- Closes the plug bay in the nose of an actuator's housing. A mechanic takes it off to change cords, with a screwdriver and no other tool.
- The bay may get wet; the panel only keeps out stones and hands. Sun, mud, -40 to +85 °C.
- Datum: screw axis, and the bay's back wall.
- Opening: a ledge 2 mm below the nose's surface, 58 wide at its lower edge (y = 49.5), corners 8.3, sides leaning out 1.6°, open at the top. Width and height are taken at the back wall; toward the front the opening widens by 1° a side.
- Nose surface: 140 mm radius in plan at y = 40, where it stands 28 mm ahead of the back wall; above that leaning back 12°, rounded 14 mm into the crown. The crown has a radius of 125 mm, is 105.3 mm above the screw axis at the back wall and falls 1.4° toward the nose. The panel should continue both.
- Bay sides at x = ±27 at the back wall, widening by 1° a side toward the front, each with a nick 1 mm deep at y = 74, from 3 to 6 mm ahead of the back wall.
- Two cord plugs, 13 mm across, stand 14.5 mm out of the back wall at x = ±17.3, y = 63.4. Their 6.9 mm cords run upward, leaning out 14°.
- 20,000 a year.

ASA is chosen because it stands sun and weather unpainted, and at this volume the panel is moulded. It softens near 100 °C. At rest nothing loads the panel or its hooks, so +85 °C alone leaves them in shape, but the panel is black and gets hotter than the air in the sun. Whether it stays flush then is still to be tried on moulded panels; if it warps, a weather-resistant ASA+PC blend, which softens later, must take its place. It is a 2 mm skin that follows the nose, with 0.3 mm of gap round its edge, so it lies flush on the ledge.

Two hooks, 5 mm wide, reach back along the bay's sides into the nicks and catch about 0.7 mm behind their edges. The catching faces slope 55° to the pull, so the hooks slide out when the panel is pried and need no release of their own. A notch in the lower edge and one at the top take the screwdriver.

Three raised bars and a triangle form an arrow and give the fingers a grip. The hooks leave the middle of the bay free for the plugs.

CAD program (FreeCAD, mm):

```python
"""Front panel: x across, y up from the screw axis, z rearward, with the bay's back wall at z = -151."""

import FreeCAD as App
import Part
from FreeCAD import Vector
from math import atan, cos, pi, radians, sin, tan

TOP = 109
CROWN_R, FALL = 125, 1.4  # a crowned top that falls toward the nose
PANEL_T = 2
NOSE_Z, NOSE_Y, NOSE_R, NOSE_LEAN, NOSE_ROUND = -179, 40, 140, 12, 14
BAY_Z = -151
BAY_X = 27
PANEL_Y, PANEL_X, RIB_W, RIB_PITCH = 49.5, 29, 19, 4.2
CATCH_Y = 74
CATCH_Z = -157
HOOK_W = 5


def rounded(centres, r, z):
    """A closed outline at height z, with corners of radius r about centres that run anticlockwise."""
    points = [Vector(x, y, z) for x, y in centres]
    following = points[1:] + points[:1]
    normals = [(q - p).cross(Vector(0, 0, 1)).normalize() for p, q in zip(points, following)]
    edges = []
    for p, q, n0, n1 in zip(points, following, normals[-1:] + normals[:-1], normals):
        middle = (n0 + n1).normalize()
        edges.append(Part.Arc(p + n0 * r, p + middle * r, p + n1 * r).toShape())
        edges.append(Part.LineSegment(p + n1 * r, q + n1 * r).toShape())
    return Part.Wire(edges)


def pad(centres, r, z0, z1, draft):
    """A round-cornered pad or pocket along Z, widening by draft toward z1."""
    grow = abs(z1 - z0) * tan(radians(draft))
    return Part.makeLoft([rounded(centres, r, z0), rounded(centres, r + grow, z1)], True, True)


def hood_form(inset=0):
    """The housing's outer form around the panel, or the same so much further in."""
    # the nose leans back
    height = 80
    radius = NOSE_R - inset
    form = Part.makeCone(radius, radius - height * tan(radians(NOSE_LEAN)), height,
                         Vector(0, NOSE_Y, NOSE_Z + NOSE_R), Vector(0, 1, 0))
    crown = Part.makeCylinder(CROWN_R - inset, 200, Vector(0, TOP - CROWN_R, 0),
                              Vector(0, -sin(radians(FALL)), -cos(radians(FALL))))
    half = PANEL_X + 5
    block = Part.makeBox(2 * half, 100, 90, Vector(-half, NOSE_Y - 10, NOSE_Z - 10))
    form = form.common(block).common(crown)
    front = [e for e in form.Edges if e.CenterOfMass.z < BAY_Z and abs(e.CenterOfMass.x) < 1]
    return form.makeFillet(NOSE_ROUND - inset, [max(front, key=lambda e: e.CenterOfMass.y)])


def panel_outline():
    """The front panel's outline, as a prism from the bay's wall forward."""
    r = 8
    x = PANEL_X - 0.3 - r * tan(pi / 4 - atan(0.028) / 2)
    y = PANEL_Y + 0.3 + r
    centres = [(s * (x + up * 0.028), y + up) for s, up in ((-1, 0), (1, 0), (1, 70), (-1, 70))]
    return pad(centres, r, BAY_Z - 0.3, BAY_Z - 40.3, 1)


# grip ribs that form an arrow
bars = [Part.makeBox(RIB_W, 2, 40, Vector(-RIB_W / 2, PANEL_Y + 7 + RIB_PITCH * k, BAY_Z - 40)) for k in range(3)]
tip = [Vector(x, y, BAY_Z) for x, y in ((-10.5, PANEL_Y + 19.5), (10.5, PANEL_Y + 19.5), (0, PANEL_Y + 25))]
arrow = Part.Face(Part.makePolygon(tip + tip[:1])).extrude(Vector(0, 0, -40))
ribs = arrow.multiFuse(bars)
ribs = ribs.common(hood_form().translated(Vector(0, 0, -0.6)))
ribs = ribs.cut(hood_form(PANEL_T / 2))

# hooks, whose sloped faces let go when the panel is pried
x, z = BAY_X, CATCH_Z + 0.05
profile = [(x - 1.7, NOSE_Z), (x + 0.25, NOSE_Z), (x, z), (x + 0.8, z + 0.55), (x + 0.75, z + 0.9), (x - 0.3, z + 2.8), (x - 1.3, z + 2.8)]
points = [Vector(px, CATCH_Y - HOOK_W / 2, pz) for px, pz in profile]
hook = Part.Face(Part.makePolygon(points + points[:1])).extrude(Vector(0, HOOK_W, 0))
hooks = hook.fuse(hook.mirror(Vector(0, 0, 0), Vector(1, 0, 0)))
hooks = hooks.common(hood_form(PANEL_T / 2))

panel = hood_form().common(panel_outline()).cut(hood_form(PANEL_T))
panel = panel.multiFuse([ribs, hooks]).removeSplitter()
notch = [(-2.5, PANEL_Y - 1), (2.5, PANEL_Y - 1), (2.5, PANEL_Y + 0.5), (-2.5, PANEL_Y + 0.5)]
panel = panel.cut(pad(notch, 2, BAY_Z, NOSE_Z, 1))  # pry notches
panel = panel.cut(Part.makeCylinder(3, 12, Vector(0, TOP - 6, BAY_Z), Vector(0, 1, 0)))

result = panel
Part.show(result)
```
